- The front half of a CEE 7/3 outlet: it receives the plug and keeps fingers from live parts.
- Datum: outlet axis, z = 0 at the panel's front face, z forward, pins along x.
- Plug: well 39 mm across and 17.5 deep, 33.5 over the guide flats, 5.5 guide slots; 4.8 mm pins at x = ±9.5. Europlugs must enter.
- Panel: 1.2 mm thick, 43.4 mm hole, with a notch 3.4 wide out to radius 23.2 toward +x. Next outlet 51 mm away.
- Rear half: bore 43.4 mm, floor at z = -16.2, open round each pin's axis into a contact's cell, 12.4 mm along x and 7 along y; slot 3.4 wide down to z = -6.2 toward +x; takes a 3 mm screw on the axis.
- Pin contacts: leaf ends at z = -20.1, about 3.7 mm either side of each pin's axis; they mustn't follow a pulled pin.
- Earth spring: legs 4 wide at y = ±17, bowed in to ±14.5 where they grip the plug, up to z = 1.9, swinging out to 21.3.
- Loads: 100 N in, 54 N out. 24,000 a year.

The plug fixes the inside; the panel and the moving earth tips shape the rest. I mould it in flame-retardant polycarbonate, with walls of 1.8 mm, a floor of 2 mm and 0.75° of draft.

A 48 mm rim, 3.5 mm high, bears on the panel, overlaps the hole by 2.3 mm and takes the plug's push. It leaves 3 mm to the next outlet. The well's floor then lies at z = -14 and the underside at -16, 0.2 mm clear of the rear half, so the screw clamps the panel before floor meets floor.

Pockets of 7.4 x 8.5 mm, open from below, give the earth tips room to swing out under the rim. Two prongs over each contact reach down to z = -19.6 and stop it after 0.5 mm when a pin is pulled. A 3 mm key toward +x stops the cup from turning. The pin holes are 5.5 mm with bevelled mouths, and the guide ledges are bevelled for Europlugs.

CAD program (FreeCAD, mm):

```python
"""Socket cup."""

import math

import FreeCAD as App
import Part
from FreeCAD import Vector

M3_CLEAR = 3.4
RIM_D = 48
RIM_H = 3.5
WELL_D, WELL_DEPTH, GUIDE_FLATS, GUIDE_SLOT = 39, 17.5, 33.5, 5.5
LEDGE_BEVEL = 21  # x + y along the ledges' bevels, which pass a Europlug, EN 50075
PIN_PITCH, PIN_HOLE = 19, 5.5  # for pins 19 long, of 4.8 (CEE 7/4, 7/7) and of 4 (CEE 7/16)
EARTH_SLOT, EARTH_SLOT_R, POCKET_Z = (7.4, 8.5), 18.2, 2.2  # the earth tips give way into pockets under the rim
WALL, FLOOR, DRAFT, ROOT = 1.8, 2, 0.75, 0.5
WELL_Z = RIM_H - WELL_DEPTH
SEAT_Z = WELL_Z - FLOOR  # the cup's underside
KEY_W = 3
KEY_R = 23
KEY_L = 5
PRONG, PRONG_PITCH, PRONG_H = (2, 5.6), 9, 3.6  # keep the contacts in their cells
CELLS = [PIN_PITCH / 2, -PIN_PITCH / 2]  # neutral, live


def well_outline(grow, z):
    """The well with its four bevelled guide ledges, grown all round."""
    r = WELL_D / 2 + grow
    flat = GUIDE_FLATS / 2 + grow
    slot = GUIDE_SLOT / 2 + grow
    bevel = LEDGE_BEVEL + grow * 2 ** 0.5
    x = (r ** 2 - slot ** 2) ** 0.5
    y = (r ** 2 - flat ** 2) ** 0.5

    def arc(*points):
        return Part.Arc(*[Vector(px, py, z) for px, py in points]).toShape()

    def lines(*points):
        return Part.makePolygon([Vector(px, py, z) for px, py in points])

    return Part.Wire([
        arc((x, -slot), (r, 0), (x, slot)),
        lines((x, slot), (bevel - slot, slot), (flat, bevel - flat), (flat, y)),
        arc((flat, y), (0, r), (-flat, y)),
        lines((-flat, y), (-flat, bevel - flat), (slot - bevel, slot), (-x, slot)),
        arc((-x, slot), (-r, 0), (-x, -slot)),
        lines((-x, -slot), (slot - bevel, -slot), (-flat, flat - bevel), (-flat, -y)),
        arc((-flat, -y), (0, -r), (flat, -y)),
        lines((flat, -y), (flat, flat - bevel), (bevel - slot, -slot), (x, -slot)),
    ])


def drafted_well(grow, top, bottom):
    """The well's outline drawn down from top to bottom, narrowing by the draft."""
    shrink = (top - bottom) * math.tan(math.radians(DRAFT))
    return Part.makeLoft([well_outline(grow, top), well_outline(grow - shrink, bottom)], True)


def drafted_block(length, width, height, position):
    """A block drawn down from the centre of its top, narrowing by the draft."""
    shrink = height * math.tan(math.radians(DRAFT))
    x, y = length / 2, width / 2
    block = Part.makeWedge(-x, 0, -y, shrink - y, shrink - x, x, height, y, y - shrink, x - shrink)
    return block.rotated(Vector(0, 0, 0), Vector(1, 0, 0), -90).translated(position)


def earth_pockets():
    radius = 2 * ROOT
    shrink = (POCKET_Z - SEAT_Z) * math.tan(math.radians(DRAFT))
    x, y = EARTH_SLOT[0] / 2 - radius, EARTH_SLOT[1] / 2 - radius

    def slot(r, z):
        corners = [(-x, -y), (x, -y), (x, y), (-x, y), (-x, -y)]
        return Part.makePolygon([Vector(px, py, z) for px, py in corners]).makeOffset2D(r)

    pocket = Part.makeLoft([slot(radius, SEAT_Z), slot(radius - shrink, POCKET_Z)], True, True)
    return [pocket.translated(Vector(0, side * EARTH_SLOT_R, 0)) for side in (-1, 1)]


def csk_hole(x, diameter, csk_diameter):
    """A hole down through the well's floor, with a 90 degree countersink."""
    top, down = Vector(x, 0, WELL_Z), Vector(0, 0, -1)
    return [
        Part.makeCylinder(diameter / 2, 2 * FLOOR, top, down),
        Part.makeCone(csk_diameter / 2, 0, csk_diameter / 2, top, down),
    ]


key = drafted_block(KEY_R, KEY_W, KEY_L, Vector(KEY_R / 2, 0, 0))

prongs = [
    drafted_block(*PRONG, PRONG_H, Vector(x + side * PRONG_PITCH / 2, 0, SEAT_Z))
    for x in CELLS
    for side in (-1, 1)
]

rim = Part.makeCone(RIM_D / 2, RIM_D / 2 - RIM_H * math.tan(math.radians(2)), RIM_H)
rim = rim.makeFillet(2, [e for e in rim.Edges if e.CenterOfMass.z > RIM_H - 0.01])

cup = rim.fuse([drafted_well(WALL, 0, SEAT_Z), key] + prongs)
cup = cup.cut(drafted_well(0, RIM_H, WELL_Z))
cup = cup.makeFillet(ROOT, [e for e in cup.Edges if abs(e.CenterOfMass.z - WELL_Z) < 0.01])
cup = cup.cut(earth_pockets())
cup = cup.cut(csk_hole(0, M3_CLEAR, 6))
for x in CELLS:
    cup = cup.cut(csk_hole(x, PIN_HOLE, PIN_HOLE + 1))

result = cup
Part.show(result)
```
